Four of these hold a processor cooler down on its socket's M4 studs; with 30,000 coolers a year that makes 120,000.

- Each bears on a flat seat 1.0 mm above the base plate's top face. Two seats lie in slots 8.2 mm wide; the other two are washers, 8 mm outside and 6.1 mm inside.
- Below the seat it passes the plate, which is 1.2 mm thick with a 6.3 mm hole.
- The two loaded nuts pull with 450 N each.
- A T30 driver turns them from above, at 1.4 N m.
- While the cooler is being seated, a nut must be able to ride up 4 mm on its stud's tip.
- Loosened, it must stay on the cooler.
- Tightened, it may stand at most 6 mm above its seat, where a blower covers it.

Height above the seat is short, so the thread goes down into a shank and leaves the head to the drive. The head is 7.8 mm in diameter and 5.8 mm high. A shallow cone leads the driver into a T30 socket 2.8 mm deep.

The shank is 6 mm in diameter and 7.8 mm long. A bought round-wire ring sits in a groove near its end; at 6.8 mm outside it can't pass the 6.3 mm hole. The groove's place gives the 4 mm of float: 1.0 + 1.2 + 4 = 6.2 mm from the seat to the top of the ring.

The groove is the weakest section: 5.2 mm over an M4 thread leaves 8.7 mm², so 450 N gives 52 MPa. Tightening loads it more. Against 450 N the nut turns with only about 0.2 × 4 mm × 450 N = 0.36 N m, so at 1.4 N m it is hard against a stop, and the thread pulls with up to 1.4 N m / (0.2 × 4 mm) = 1,750 N. That gives about 200 MPa, or 213 MPa with the twist of half the torque. Low-carbon cold-heading steel yields at about 300 MPa once cold-worked, but at only about 200 MPa when annealed: the nut holds as headed, and mustn't be annealed afterwards. At 120,000 a year the nut is headed, not turned; the groove is rolled, the thread tapped and the whole nickel plated.

The model, in CadQuery:

```python
"""Nut."""

from math import cos, radians, sin
import cadquery as cq

BASE_T = 1.2
NUT_D, NUT_H, NUT_EDGE, CUP_D, CUP_FLOOR_D, CUP_H = 7.8, 5.8, 0.3, 6.8, 6.2, 1.2
LOBE_OUT, LOBE_IN, LOBE_H = 5.6, 4.1, 2.8  # ISO 10664 size 30
SHANK_D = 6
SHANK_L = 7.8
STUD_D = 4
WASHER_T = 1
GROOVE_D = 5.2
GROOVE_W = 0.9
RING_WIRE = 0.8
NUT_FLOAT = 4  # each nut rides up on its stud's tip while the cooler seats, and is run on or off by itself
RING_Z = -BASE_T - NUT_FLOAT - RING_WIRE / 2
GROOVE_Z = RING_Z - WASHER_T - GROOVE_W / 2


def polar(angle, radius):
    return radius * cos(radians(angle)), radius * sin(radians(angle))


def six_lobes():
    points = [polar(30 * k, LOBE_IN / 2 - 0.15 if k % 2 else LOBE_OUT / 2 + 0.38) for k in range(12)]
    return (
        cq.Sketch()
        .polygon(points + points[:1])
        .vertices()
        .filter(lambda v: v.Center().Length > LOBE_IN / 2)
        .fillet(0.4)
        .reset()
        .vertices()
        .filter(lambda v: v.Center().Length < LOBE_IN / 2)
        .fillet(1.1)
        .reset()
    )


cup = (
    cq.Workplane("XZ")
    .polyline([(0, NUT_H - CUP_H), (CUP_FLOOR_D / 2, NUT_H - CUP_H), (CUP_D / 2, NUT_H), (0, NUT_H)])
    .close()
    .revolve()
)
socket = cq.Workplane("XY").workplane(offset=NUT_H - CUP_H).placeSketch(six_lobes()).extrude(-LOBE_H)
groove = cq.Workplane("XY").workplane(offset=GROOVE_Z).circle(SHANK_D).circle(GROOVE_D / 2).extrude(GROOVE_W)

nut = (
    cq.Workplane("XY")
    .circle(NUT_D / 2)
    .extrude(NUT_H)
    .edges("%CIRCLE")
    .fillet(NUT_EDGE)
    .union(cq.Workplane("XY").circle(SHANK_D / 2).extrude(-SHANK_L))
    .cut(cup)
    .cut(socket)
    .cut(groove)
    .faces("<Z")
    .workplane(origin=(0, 0, 0))
    .hole(STUD_D)
)

result = nut
```
